The door of our charging post tilts forward on its lower edge and lifts out; it has no hinge pin. This part, fixed to the door, is what it stands and rocks on.

Datum: the middle of the doorway's lower edge, in the front face; depths go inward, mm. The door's inner face is 1.5 deep. Its lower flange, 4 up, has a notch 150.6 wide that starts 7.5 deep. A foam seal begins 40 up.

The receiver in the post is a 3 thick plate with its top 1.5 below the datum. It has four slots, 27 wide at 36 pitch, from 7.25 to 13.25 deep. A flange 23.9 deep hangs behind them and must stop the door at 30° of tilt.

The door weighs 3.1 kg, with its centre of mass about 365 up, and the closed post's face leans 3.1° forward. Normally a wire stops it sooner; without the wire, 6 N·m lands here. It sits in a wet gutter and rubs at each opening. 2,000 a year.

Paint will wear off wherever this part rubs, and it stands in rainwater, so it is stainless 304. It is 3 mm thick, laser cut, bent at 4 mm inner radius and welded into the door.

The upper end lies flat on the door's inner face and stops 36 mm up, below the foam. A 22° joggle then sets the sheet 6 mm back, so that it passes through the flange's notch and lines up with the receiver's slots.

Four tongues, 25 mm wide, enter the slots with 1 mm of play at each side. Their corners are cut by 4 mm, to find the slots when the door is hung. The door's weight rests on the shoulders beside the tongues, and their front edge is the line it rocks on.

The tongues are bent back by 15°, which brings them onto the receiver's flange at 30° of tilt. If they take the whole 6 N·m there, they bend at 6,000 / (4 x 25 x 3² / 6) = 40 MPa.

CAD program (CadQuery, mm):

```python
"""Door tab."""

from math import cos, radians, sin, tan
import cadquery as cq

SHEET = 1.5  # thickness of the door's own sheet
FRAME_DEPTH = 16.2  # the cuts beside the tongues run this deep, past the tongues' tips
HINGE_T, HINGE_BEND = 3, 4  # thickness and inner radius of the door's tab and its receiver
TAB_W, TONGUES, TONGUE_W, TONGUE_PITCH = 150, 4, 25, 36  # the door stands on the shoulders beside its tongues
TAB_TOP, TAB_JOGGLE_Y, TAB_JOGGLE = 36, 24, 22  # the last in degrees
TAB_KNEE_Y, TONGUE_L, TONGUE_ANGLE = -7, 16, 15
TONGUE_LEAD = 4
PIVOT_Y, PIVOT_Z = -SHEET, -7.5  # front edge of the shoulders; ahead of it the door keeps enough flange to lie on the V-die


def folded(path, thickness, radius, width):
    """A sheet of that width folded along this middle line, (y, z), with that inner radius."""
    points = [cq.Vector(*p) for p in path]
    ways = [(b - a).normalized() for a, b in zip(points, points[1:])]
    normals = [cq.Vector(-w.y, w.x) for w in ways]
    mitres = [(a + b) * (thickness / 2 / (1 + a.dot(b))) for a, b in zip(normals[:1] + normals, normals + normals[-1:])]
    outline = [p - m for p, m in zip(points, mitres)] + [p + m for p, m in zip(points, mitres)][::-1]
    sheet = (
        cq.Workplane("YZ")
        .workplane(offset=-width / 2)
        .polyline([(p.x, p.y) for p in outline])
        .close()
        .extrude(width)
    )
    for point, mitre, before, after in zip(points[1:], mitres[1:], ways, ways[1:]):
        inward = mitre if before.cross(after).z > 0 else mitre * -1
        for corner, bend in ((point - inward, radius + thickness), (point + inward, radius)):
            sheet = sheet.edges("|X").edges(cq.selectors.NearestToPointSelector((0, corner.x, corner.y))).fillet(bend)
    return sheet


def tab_path():
    """The door tab's middle line, (y, z)."""
    on_door, standing = -SHEET - HINGE_T / 2, PIVOT_Z - HINGE_T / 2
    tip = (TAB_KNEE_Y - TONGUE_L * cos(radians(TONGUE_ANGLE)), standing - TONGUE_L * sin(radians(TONGUE_ANGLE)))
    return [(TAB_TOP, on_door), (TAB_JOGGLE_Y, on_door), (TAB_JOGGLE_Y - (on_door - standing) / tan(radians(TAB_JOGGLE)), standing), (TAB_KNEE_Y, standing), tip]


shoulders = (
    cq.Workplane("XY", origin=(0, PIVOT_Y - TONGUE_L, 0))
    .rect(TAB_W, 2 * TONGUE_L)
    .extrude(-FRAME_DEPTH)
)
tongues = (
    cq.Workplane("XY", origin=(0, PIVOT_Y - TONGUE_L, 0))
    .rarray(TONGUE_PITCH, 1, TONGUES, 1)
    .rect(TONGUE_W, 2 * TONGUE_L)
    .extrude(-FRAME_DEPTH)
)

tab = folded(tab_path(), HINGE_T, HINGE_BEND, TAB_W).cut(shoulders.cut(tongues))
tab = tab.faces("<Y").edges("not |X").chamfer(TONGUE_LEAD)

result = tab
```
